- Function: the moving half of a robot shoulder's end stop. It rides on the arm's cheek and hits a rubber-like buffer at either end of travel.
- Datum: the hinge axis and the cheek's outer face; depth counts inward.
- Cheek: aluminium, 10.5 thick, with a window to be cut to suit, and two M8 threads at radius 63.5, 22.5° either side of the dog's centre line.
- On the outer face only the ring from radius 53 to 74 is free.
- Inside: a curved trough 27 wide at radius 63.5, its floor at depth 46. Buffers fill depths 14 to 46.
- At contact the buffer's face is centred 9.9° from the centre line and slopes 22° to it.
- The dog goes in from outside, after the arm is on its drum.
- Force: 10 kN. Workshop air, 300 a year.

The force acts deep in a narrow trough, so the dog is a short cantilever. The buffer's middle is about 19 mm inside the cheek: 10 kN × 19 mm gives 190 N m, and about 160 MPa in the stem. That is too near the yield of cast aluminium and comfortable for C45. The dog is milled from bar in two set-ups and zinc plated.

The stem is 18 mm wide and averages 22 mm thick. Its flanks slope so that they meet each buffer squarely. It is 44.5 mm long, which leaves 1.5 mm to the trough's floor and 4.5 mm at each side. It is 0.04 mm smaller all round than the window, so the cheek takes the side force and not the screws.

A curved flange, 20 mm wide and 15 mm thick, lies on the cheek and fits the free ring with 0.5 mm at each edge. Its two 9 mm holes, 49 mm apart, take the M8 that resist tilting.

CAD program (FreeCAD, mm):

```python
"""Stop dog. Its flange lies on the cheek's outer face at z = 0, and its stem fits the cheek's window and points inward, to +Z.

ARM_SEAT and the track's floor are counted from the arm's middle plane, which lies at z = 70 here.
"""

import math
import FreeCAD as App
import Part
from FreeCAD import Vector

CLEAR = {3: 3.4, 4: 4.5, 5: 5.5, 6: 6.6, 8: 9, 10: 11}
STOP_R, STOP_WIDE, STOP_THICK = 63.5, 18, 22  # the dog's place on the upper arm and its section
TRACK_FLOOR = -24
BUFFER_LENGTH = 27
STOP_GAP, STOP_CORNER, STOP_PLAY, STOP_FLANGE, STOP_SCREW, STOP_SPREAD = 1.5, 3.5, 0.04, (20, 15), 8, 22.5  # the flange: width and thickness
ARM_SEAT = 70


def polar(r, angle, centre=(0, 0)):
    return centre[0] + r * math.cos(math.radians(angle)), centre[1] + r * math.sin(math.radians(angle))


def arc_slot(r, ends, width, centre=(0, 0), z=0.0):
    """The face of a slot along an arc, between two angles."""
    (a, b), half = ends, width / 2
    arcs = [[polar(r + half, t, centre) for t in (a, (a + b) / 2, b)], [polar(half, b + t, polar(r, b, centre)) for t in (0, 90, 180)],
            [polar(r - half, t, centre) for t in (b, (a + b) / 2, a)], [polar(half, a + t, polar(r, a, centre)) for t in (180, 270, 360)]]
    return Part.Face(Part.Wire([Part.Arc(*[Vector(x, y, z) for x, y in arc]).toShape() for arc in arcs]))


def chord():
    """The angle that a buffer spans on its track, from the middle of its heel to its nose."""
    return 2 * math.degrees(math.asin(BUFFER_LENGTH / 2 / STOP_R))


def dog_stem(height, inset=0.0):
    """The stem of a dog, on +X from its hinge. Its flanks meet the buffers squarely."""
    half = math.degrees(STOP_THICK / 2 / STOP_R)
    angle = half + chord() / 2
    middle = polar(inset, angle - 90, polar(STOP_R, half))
    flank = [polar(way * STOP_WIDE, angle, middle) for way in (0.7, -0.7)]
    corners = [Vector(x, y, 0) for x, y in flank + [(x, -y) for x, y in flank[::-1]]]
    wedge = Part.Face(Part.makePolygon(corners + corners[:1])).extrude(Vector(0, 0, height))
    band = arc_slot(STOP_R, (-30, 30), STOP_WIDE - 2 * inset).extrude(Vector(0, 0, height))
    stem = band.common(wedge).Solids[0]
    upright = [e for e in stem.Edges if e.BoundBox.ZLength > height / 2]
    return stem.makeFillet(STOP_CORNER - inset, upright)


STOP_HOLES = [polar(STOP_R, side * STOP_SPREAD) for side in (1, -1)]

flange = arc_slot(STOP_R, (-STOP_SPREAD, STOP_SPREAD), STOP_FLANGE[0], z=-STOP_FLANGE[1]).extrude(Vector(0, 0, STOP_FLANGE[1]))
for x, y in STOP_HOLES:
    flange = flange.cut(Part.makeCylinder(CLEAR[STOP_SCREW] / 2, STOP_FLANGE[1], Vector(x, y, -STOP_FLANGE[1])))

dog = flange.fuse(dog_stem(ARM_SEAT + TRACK_FLOOR - STOP_GAP, STOP_PLAY)).removeSplitter()

result = dog
Part.show(result)
```
